This is the lower half of a data tape cartridge, 105.4 x 102 mm outside, meeting the upper half 10.2 mm above the underside; 2,000,000 a year. From the plan's centre, y forward, a 96.8 mm reel at (-1, 0) rests 2.2 mm up with 4.5 N, its 41 mm rim reaching down through the floor to a drive chuck. Four 2 mm screws enter from below at (-41.5, -37), (41.5, -37), (-32.5, 45) and (45.8, 25). An ultrasonic weld also joins the halves along the front wall, from x = 22 to 48.5. A 1.3 mm door slides at x = 49.7 to 51, from y = 23 to 49.7 and 19 mm rearward; its 2.6 mm coil pushes at y = -13 with 1.6 N round a 1.7 mm stem. A 3 mm leader pin stands at (46.7, 44.3), its spring's two 1.6 mm holes 6.7 and 9.8 mm to its left. A write-protect slider moves 4 mm behind the rear wall. A 19 x 10 mm radio tag leans at 45 degrees at (39, -46). The rear takes a 79 x 17 mm label; grippers and locating pins follow ECMA-319.

The tag is read through this wall and the case gets knocked, so I mould the shell in polycarbonate. Walls are 1.3 mm and the floor 1.5 mm, thickened to 1.9 mm under the reel, where the gate also sits in a sunk dimple.

A collar with a 42 mm bore rises to 2.2 mm. It carries the reel, leaves its rim 0.5 mm all round and closes the opening against dust. Curved ribs wall off the reel's well.

The door runs in a groove whose rear end stops it. A fork with a 2 mm slot passes the 1.7 mm stem but holds the 2.6 mm coil, and it stands above the seam so that it takes the thrust before the case is closed. Two posts are staked over the pin's spring. Sloping ribs set the tag's angle.

Screw bosses have sockets that locate the other half, and a tongue 0.5 mm thick and 0.9 mm high laps the seam. The label recess and slider window need a side slide in the mould.

The part in FreeCAD (millimetres):

```python
"""Lower shell. Fitted: its posts are staked, and the ridge on its tongue has melted into the upper shell's groove."""

import FreeCAD as App
import Part
from FreeCAD import Vector
from math import atan2, copysign, cos, degrees, radians, sin, sqrt, tan

WIDTH, LENGTH, HEIGHT, SEAM = 105.4, 102, 21.5, 10.2
WALL, FLOOR, RIB, SKIN, DRAFT, PLAY = 1.3, 1.5, 1.2, 1.1, 0.6, 0.2
CORNER_R, EDGE_R, SEAM_BREAK, INSIDE_R, ROOT_R = 1.5, 0.7, 0.15, 0.5, 0.3
SIDE = WIDTH / 2
END = LENGTH / 2
MID = HEIGHT / 2
IN_X, IN_Y = SIDE - WALL, END - WALL
NOTCHES, NOTCH_H = [(-37.2, -31.7, 4.5), (-22, -17.2, 3.5)], 8.3  # for the gripper: from y, to y, depth
LOADER_NOTCH = (41, 46, 3.5)  # left side only
DATUM_X, DATUM_Y, DATUM_D, DATUM_SLOT, DATUM_H = 44.5, 35.5, 3.5, 1.5, 2.7
DIMPLE_D, DIMPLE_DEPTH, GATE_D, GATE_SUNK = 4.2, 0.4, 2, 0.15
LABEL_X = 4.6
LABEL_W = 79
LABEL_H = 17
LABEL_R = 1.5
LABEL_RIM = 0.5
LABEL_DEPTH = 0.25
REEL_X, WELL_R, WELL_FLOOR, OPENING_D, LOWER_GATE_X = -1, 49.4, 1.9, 42, 25
WELL_WALLS = [(-22, -25), (20, -25), (-22, 30)]  # where the ribs of each curved wall stand
SCREWS = [(-41.5, -37), (41.5, -37), (-32.5, 45), (45.8, 25)]
HEAD_Z = 5.5
BOSS_D = 6.7
BOSS_H = 9
SINK_D = 4.3
CLEAR_D = 2.3
SOCKET_D = 4.25
LEAD_IN = 0.3
LAP_T, LAP_H, LAP_END = 0.5, 0.9, 0.15
WELD_X, WELD_CHEEK = (22, 48.5), 0.8
FLANGE_T = 1.4
FLANGE_GAP = 12.9
LIFT = 0.7
DECK = MID - LIFT - FLANGE_GAP / 2
SEAT_Z = DECK - FLANGE_T
PIN_X = 46.7
PIN_Y = 44.3
PIN_D = 3
LEAF_T = 0.2
LEAF_BASE = (-11.5, -5)
POSTS, POST_D, POST_HEAD, BACKSTOP_H = (-9.8, -6.7), 1.5, (2.4, 0.5), 2.6
BAY_HALF, THROAT_HALF, BAY_RAMP = 3.3, 2.1, 0.5
DOOR_X, DOOR_T, DOOR_L, DOOR_TRAVEL, DOORWAY_Y = 49.7, 1.3, 26.7, 19, 25.7
RAIL_H = 2.4
JAMB_H = 3.5
DOOR_Y = IN_Y - DOOR_L
GROOVE_X = DOOR_X + DOOR_T + PLAY
DOOR_COIL_D = 2.6
DOOR_FITTED = 36
FORK_SLOT = 2
FORK_Y, FORK_X, FORK_TOP = DOOR_Y - DOOR_FITTED, DOOR_X - FORK_SLOT / 2 - RIB, MID + DOOR_COIL_D / 2
WINDOW_X = (-47.1, -39.2)
WINDOW_Z = (5, 15.5)
STROKE = 4
SLIDER_X = -50.8
SLIDER_Y = -49.55
SLIDER_L = 20.5
SLIDER_T = 1.4
PEG_X, PEG_Y, PEG_D, PEG_H = -41.5, -47, 3.6, 4.7  # shuts the sensing hole below
DETENT_Y = -45
DETENT_L = 14.7
DETENT_T = 1.25
ROOT_W = 1.6
NOSE_H = 1.9
NOSE_R = 0.2
TOOTH_H = 1.9
RAMP = 37
TRACK_Y = SLIDER_Y + SLIDER_T + PLAY / 2
NOSE_X, NOSE_Y = SLIDER_X + ROOT_W + DETENT_L, DETENT_Y + DETENT_T + NOSE_H
TAG_X, TAG_Y, TAG_L, TAG_W, TAG_T, TAG_TILT, TAG_RIBS = 39, -46, 19, 10, 0.8, 45, (-7, 7)
TAG_Z = FLOOR + TAG_W / 2 * sin(radians(TAG_TILT))


def solid_of(faces):
    """Sews the faces into a solid and turns each of them outward."""
    sewn = Part.makeSolid(Part.makeShell(faces))
    return Part.makeSolid(Part.makeShell(sewn.Faces))


def drafted(plan, z0, z1, taper=DRAFT):
    """Extrudes a plan from z0 up or down to z1, narrowing by the draft.

    The plan is a ring of arcs joined by tangent lines. Each arc has its centre x and y, its radius
    (negative where the outline is hollow) and the directions of the outward normal at its two ends.
    """
    inset = abs(z1 - z0) * tan(radians(taper))
    faces, rims = [], ([], [])
    for before, (x, y, r, a0, a1) in zip(plan[-1:] + plan[:-1], plan):
        turn = 180 - (a0 - a1 + 180) % 360
        n0, n_mid, n1 = (Vector(cos(radians(a)), sin(radians(a)), 0) for a in (a0, a0 + turn / 2, a0 + turn))
        line_starts, arc_starts = [], []
        for rim, z, d in zip(rims, (z0, z1), (0, inset)):
            centre = Vector(x, y, z)
            line_start = Vector(before[0], before[1], z) + n0 * (before[2] - d)
            arc_start = centre + n0 * (r - d)
            if (arc_start - line_start).Length > 1e-6:
                rim.append(Part.makeLine(line_start, arc_start))
            rim.append(Part.Arc(arc_start, centre + n_mid * (r - d), centre + n1 * (r - d)).toShape())
            line_starts.append(line_start)
            arc_starts.append(arc_start)
        if (arc_starts[0] - line_starts[0]).Length > 1e-6:
            ring = [line_starts[0], arc_starts[0], arc_starts[1], line_starts[1], line_starts[0]]
            faces.append(Part.Face(Part.makePolygon(ring)))
        slant = Part.makeLine(arc_starts[0], arc_starts[1])
        faces.append(slant.revolve(Vector(x, y, 0), Vector(0, 0, copysign(1, turn)), abs(turn)))
    return solid_of(faces + [Part.Face(Part.Wire(rim)) for rim in rims])


def prism(corners, z0, z1, taper=DRAFT):
    """The same over a sharp polygon, drawn counterclockwise."""
    inset = abs(z1 - z0) * tan(radians(taper))
    base, end = [], []
    for before, here, after in zip(corners[-1:] + corners[:-1], corners, corners[1:] + corners[:1]):
        a, b = (here - before).normalize(), (after - here).normalize()
        base.append(here + Vector(0, 0, z0))
        end.append(here + (b - a) * (inset / a.cross(b).z) + Vector(0, 0, z1))
    rings = [base, end]
    for i in range(len(corners)):
        rings.append([base[i - 1], base[i], end[i], end[i - 1]])
    return solid_of([Part.Face(Part.makePolygon(ring + ring[:1])) for ring in rings])


def block(x0, x1, y0, y1, z0, z1, taper=DRAFT):
    x0, x1 = sorted((x0, x1))
    y0, y1 = sorted((y0, y1))
    return prism([Vector(x0, y0, 0), Vector(x1, y0, 0), Vector(x1, y1, 0), Vector(x0, y1, 0)], z0, z1, taper)


def rounds(places, d, z0, z1, taper=DRAFT):
    """Bosses or holes."""
    height = abs(z1 - z0)
    way = Vector(0, 0, copysign(1, z1 - z0))
    if taper == 0:
        return [Part.makeCylinder(d / 2, height, Vector(x, y, z0), way) for x, y in places]
    end_r = d / 2 - height * tan(radians(taper))
    return [Part.makeCone(d / 2, end_r, height, Vector(x, y, z0), way) for x, y in places]


def slot(x, y, long, d, z0, z1, taper=DRAFT):
    """A boss or hole drawn out along x."""
    return drafted([(x + long / 2, y, d / 2, -90, 90), (x - long / 2, y, d / 2, 90, 270)], z0, z1, taper)


def rounded(width, length, r):
    x, y = width / 2 - r, length / 2 - r
    return [(x, y, r, 0, 90), (-x, y, r, 90, 180), (-x, -y, r, 180, 270), (x, -y, r, 270, 360)]


def curved_wall(x, y, inset):
    """Arcs of a curved wall and of the fillets at its ends, as the corner behind it has them."""
    sx, sy = copysign(1, x), copysign(1, y)
    wall_r = WELL_R + inset
    reach = wall_r + INSIDE_R
    ax, by = x + sx * (inset + INSIDE_R), y + sy * (inset + INSIDE_R)
    ay = sy * sqrt(reach**2 - (ax - REEL_X) ** 2)
    bx = REEL_X + sx * sqrt(reach**2 - by**2)
    from_a = degrees(atan2(-ay, REEL_X - ax))
    from_b = degrees(atan2(-by, REEL_X - bx))
    return [
        (bx, by, INSIDE_R, -90 * sy, from_b),
        (REEL_X, 0, -wall_r, from_b, from_a),
        (ax, ay, INSIDE_R, from_a, 90 + 90 * sx),
    ]


def corner(x, y, inset):
    """Plan of the corner behind a curved wall, set back by the inset."""
    sx, sy = copysign(1, x), copysign(1, y)
    near_x, near_y = x + sx * (inset + INSIDE_R), y + sy * (inset + INSIDE_R)
    far_x, far_y = sx * (IN_X - INSIDE_R), sy * (IN_Y - INSIDE_R)
    return curved_wall(x, y, inset) + [
        (near_x, far_y, INSIDE_R, 90 + 90 * sx, 90 * sy),
        (far_x, far_y, INSIDE_R, 90 * sy, 90 - 90 * sx),
        (far_x, near_y, INSIDE_R, 90 - 90 * sx, -90 * sy),
    ]


def well_side(x, y):
    """Outline of the well past a curved wall, counterclockwise."""
    sx, sy = copysign(1, x), copysign(1, y)
    arcs = [(sx * (IN_X - INSIDE_R), y - sy * INSIDE_R, INSIDE_R, 90 - 90 * sx, 90 * sy)]
    arcs += [(cx, cy, -r, a0 + 180, a1 + 180) for cx, cy, r, a0, a1 in curved_wall(x, y, 0)]
    arcs += [(x - sx * INSIDE_R, sy * (IN_Y - INSIDE_R), INSIDE_R, 90 - 90 * sx, 90 * sy)]
    if sx * sy < 0:
        arcs = [(cx, cy, r, a1, a0) for cx, cy, r, a0, a1 in reversed(arcs)]
    return arcs


def fillet_level(solid, z, r):
    """Fillets the edges that lie at height z."""
    level = [e for e in solid.Edges if all(abs(v.Z - z) < 1e-4 for v in e.Vertexes)]
    return Part.makeSolid(solid.makeFillet(r, level).Shells[0])


outline = rounded(WIDTH, LENGTH, CORNER_R)
shell = fillet_level(drafted(outline, SEAM - SEAM_BREAK, 0), 0, EDGE_R)
shell = shell.fuse(drafted(outline, SEAM - SEAM_BREAK, SEAM, 45))

# Reel well and corner rooms; the floor is thicker where it carries the reel and its spring
for x, y in WELL_WALLS:
    room = drafted(corner(x, y, RIB), SEAM, FLOOR)
    shell = shell.cut(fillet_level(room, FLOOR, ROOT_R))
front_left, front_right, rear_left = [well_side(x, y) for x, y in WELL_WALLS]
rear_right = [(IN_X - INSIDE_R, IN_Y - INSIDE_R, INSIDE_R, 0, 90)]
well = drafted(front_left + front_right + rear_right + rear_left, SEAM, WELL_FLOOR)
shell = shell.cut(fillet_level(well, WELL_FLOOR, ROOT_R))
shell = shell.cut(
    block(DOOR_X - DOOR_COIL_D / 2, DOOR_X + DOOR_COIL_D / 2, FORK_Y - DOOR_TRAVEL, FORK_Y, MID - DOOR_COIL_D / 2, HEIGHT, 0)
)  # way of the door's stem

# The tongue laps the upper shell's rebate; a cheek thickens the wall under the weld
shell = shell.fuse(block(*WELD_X, IN_Y - WELD_CHEEK, IN_Y + PLAY, FLOOR, SEAM))
tongue = drafted(rounded(2 * (IN_X + LAP_T), 2 * (IN_Y + LAP_T), INSIDE_R + LAP_T), SEAM, SEAM + LAP_H, 0).cut(
    drafted(rounded(2 * IN_X, 2 * IN_Y, INSIDE_R), SEAM, SEAM + LAP_H, 0)
)
shell = shell.fuse(tongue)

# The slider's nose climbs this tooth over half the stroke and runs down it over the other
peak_x, peak_y = NOSE_X + STROKE / 2, NOSE_Y - STROKE / 2 * tan(radians(RAMP)) - NOSE_R / 2
run = TOOTH_H / tan(radians(RAMP))
tooth_plan = [(0, 0), (run, TOOTH_H), (run, TOOTH_H + RIB / 2), (-run, TOOTH_H + RIB / 2), (-run, TOOTH_H)]
tooth = prism([Vector(peak_x + x, peak_y + y, 0) for x, y in tooth_plan], FLOOR, SEAM).fuse(
    block(peak_x - RIB / 2, peak_x + RIB / 2, peak_y + TOOTH_H, peak_y + TOOTH_H + 2 * RIB, FLOOR, SEAM)
)
shell = shell.fuse(tooth)

# Door groove between its rails, whose rear end stops the open door
stop = DOOR_Y - DOOR_TRAVEL
shell = shell.fuse(block(DOOR_X - PLAY - RIB, IN_X, stop - RIB, IN_Y + PLAY, FLOOR, RAIL_H + PLAY, 0))
shell = shell.cut(block(DOOR_X - PLAY, GROOVE_X, stop, IN_Y, SKIN, JAMB_H, 0))

# The tape's opening, the way for the drive's finger to the door's lip, and the leader pin's bay with its funnel
mouths = []
for x, half, z in ((GROOVE_X, THROAT_HALF, SKIN), (SIDE, BAY_HALF, SKIN - BAY_RAMP)):
    mouths.append(
        Part.makePolygon(
            [
                Vector(x, PIN_Y - half, z),
                Vector(x, PIN_Y + half, z),
                Vector(x, PIN_Y + half, JAMB_H),
                Vector(x, PIN_Y - half, JAMB_H),
                Vector(x, PIN_Y - half, z),
            ]
        )
    )
funnel = Part.makeLoft(mouths, True, True)
shell = (
    shell.cut(block(DOOR_X - PLAY, SIDE + 1, DOORWAY_Y, IN_Y + 0.1, SEAM + LAP_H, RAIL_H))
    .cut(block(GROOVE_X, SIDE + 1, IN_Y - 1, END + 1, SEAM + LAP_H, JAMB_H))
    .cut(block(PIN_X + LEAF_BASE[0] - PLAY, GROOVE_X, PIN_Y - BAY_HALF, PIN_Y + BAY_HALF, SKIN, JAMB_H, 0))
    .cut(funnel)
)

# Backstop of the leader pin, and the posts of its spring
seat = block(PIN_X - PIN_D, PIN_X - PIN_D / 4, PIN_Y - PIN_D / 2, PIN_Y + PIN_D / 2, SKIN, BACKSTOP_H, 0).cut(
    rounds([(PIN_X + 0.1, PIN_Y)], PIN_D + 0.2, SKIN, BACKSTOP_H, 0)
)
posts = [(PIN_X + x, PIN_Y) for x in POSTS]
shell = (
    shell.fuse(seat)
    .fuse(rounds(posts, POST_D, SKIN, SKIN + LEAF_T, 0))
    .fuse(rounds(posts, POST_HEAD[0], SKIN + LEAF_T, SKIN + LEAF_T + POST_HEAD[1], 0))
)

# Melted ridge on the tongue
shell = shell.fuse(block(*WELD_X, IN_Y, IN_Y + LAP_T, SEAM + LAP_H, SEAM + LAP_H + LAP_END, 0))

# Opening for the drive's chuck, whose collar carries and centres the reel, and the dimple round the gate
shell = (
    shell.fuse(rounds([(REEL_X, 0)], OPENING_D + 2 * RIB, FLOOR, SEAT_Z, 0))
    .cut(rounds([(REEL_X, 0)], OPENING_D, 0, SEAT_Z, 0))
    .cut(rounds([(LOWER_GATE_X, 0)], DIMPLE_D, 0, DIMPLE_DEPTH, 45))
    .fuse(rounds([(LOWER_GATE_X, 0)], GATE_D, DIMPLE_DEPTH, GATE_SUNK, 0))
)

# Fork that takes the door spring's thrust before the case is shut
shell = shell.fuse(block(FORK_X, IN_X + LAP_T, FORK_Y - RIB, FORK_Y, FLOOR, FORK_TOP))
fork_z = FORK_TOP - (DOOR_COIL_D + PLAY) / 2
left = Vector(DOOR_X - FORK_SLOT / 2, FORK_Y, fork_z)
right = Vector(DOOR_X + FORK_SLOT / 2, FORK_Y, fork_z)
fork_slot = Part.Wire(
    [
        Part.Arc(left, Vector(DOOR_X, FORK_Y, fork_z - FORK_SLOT / 2), right).toShape(),
        Part.makeLine(right, Vector(right.x, FORK_Y, HEIGHT)),
        Part.makeLine(Vector(right.x, FORK_Y, HEIGHT), Vector(left.x, FORK_Y, HEIGHT)),
        Part.makeLine(Vector(left.x, FORK_Y, HEIGHT), left),
    ]
)
shell = shell.cut(Part.Face(fork_slot).extrude(Vector(0, -RIB, 0)))

# Gripper notches, walled off from the reel
for side, (y0, y1, deep) in [*((s, n) for s in (-1, 1) for n in NOTCHES), (-1, LOADER_NOTCH)]:
    shell = shell.fuse(
        block(side * (SIDE - deep - RIB), side * (SIDE - WALL / 2), y0 - RIB, y1 + RIB, FLOOR, NOTCH_H + RIB)
    ).cut(block(side * (SIDE - deep), side * (SIDE + 1), y0, y1, 0, NOTCH_H))

# One round and one long locating hole
round_at = [(REEL_X - DATUM_X, DATUM_Y)]
shell = (
    shell.fuse(rounds(round_at, DATUM_D + 2 * RIB, FLOOR, DATUM_H + RIB))
    .cut(rounds(round_at, DATUM_D, 0, DATUM_H))
    .fuse(slot(REEL_X + DATUM_X, DATUM_Y, DATUM_SLOT, DATUM_D + 2 * RIB, FLOOR, DATUM_H + RIB))
    .cut(slot(REEL_X + DATUM_X, DATUM_Y, DATUM_SLOT, DATUM_D, 0, DATUM_H))
)

# Screw bosses, whose sockets locate the upper shell
shell = (
    shell.fuse(rounds(SCREWS, BOSS_D, FLOOR, BOSS_H))
    .cut(rounds(SCREWS, SINK_D, 0, HEAD_Z))
    .cut(rounds(SCREWS, CLEAR_D, HEAD_Z, BOSS_H, 0))
    .cut(rounds(SCREWS, SOCKET_D, BOSS_H, HEAD_Z + FLOOR))
    .cut(rounds(SCREWS, SOCKET_D + 2 * LEAD_IN, BOSS_H, BOSS_H - 2 * LEAD_IN, 45))
)

# Slider's track and sensing slot
for x0, x1 in ((-IN_X - PLAY, PEG_X - PEG_D), (PEG_X + STROKE + PEG_D, SLIDER_X + SLIDER_L + STROKE)):
    shell = shell.fuse(block(x0, x1, TRACK_Y, TRACK_Y + RIB, FLOOR, PEG_H))
shell = shell.cut(slot(PEG_X + STROKE / 2, PEG_Y, STROKE - 2 * PLAY, PEG_D + 2 * PLAY, 0, FLOOR, 0))

# Cradle of the memory tag: two ramps, two end walls and a toe
tag_room = Part.makeBox(TAG_L, 2 * TAG_W, TAG_W, Vector(-TAG_L / 2, -TAG_W, 0))
tag_room.rotate(Vector(0, 0, 0), Vector(1, 0, 0), -TAG_TILT)
tag_room.translate(Vector(TAG_X, TAG_Y, TAG_Z))
for x in TAG_RIBS:
    ramp = block(TAG_X + x - RIB / 2, TAG_X + x + RIB / 2, -IN_Y - PLAY, TAG_Y + TAG_W / 4, FLOOR, SEAM)
    shell = shell.fuse(ramp.cut(tag_room))
for side in (-1, 1):
    x = TAG_X + side * (TAG_L / 2 + PLAY)
    shell = shell.fuse(block(x, x + side * RIB, -IN_Y - PLAY, TAG_Y + RIB, FLOOR, NOTCH_H))
toe = TAG_Y + TAG_W / 2 * cos(radians(TAG_TILT)) + TAG_T * sin(radians(TAG_TILT))
shell = shell.fuse(block(TAG_X - TAG_L / 4, TAG_X + TAG_L / 4, toe, toe + RIB, FLOOR, FLOOR + RIB, 0))

# The label's recess and the slider's window, which cross the seam
recess = drafted(
    rounded(LABEL_W + 2 * LABEL_RIM, LABEL_H + 2 * LABEL_RIM, LABEL_R + LABEL_RIM), 0, -LABEL_DEPTH, 0
)
recess.rotate(Vector(0, 0, 0), Vector(1, 0, 0), 90)
recess.translate(Vector(LABEL_X, -END, MID))
shell = shell.cut(recess).cut(block(*WINDOW_X, -END, -END + WALL + PLAY, *WINDOW_Z, 0))

result = shell.removeSplitter()
Part.show(result)
```
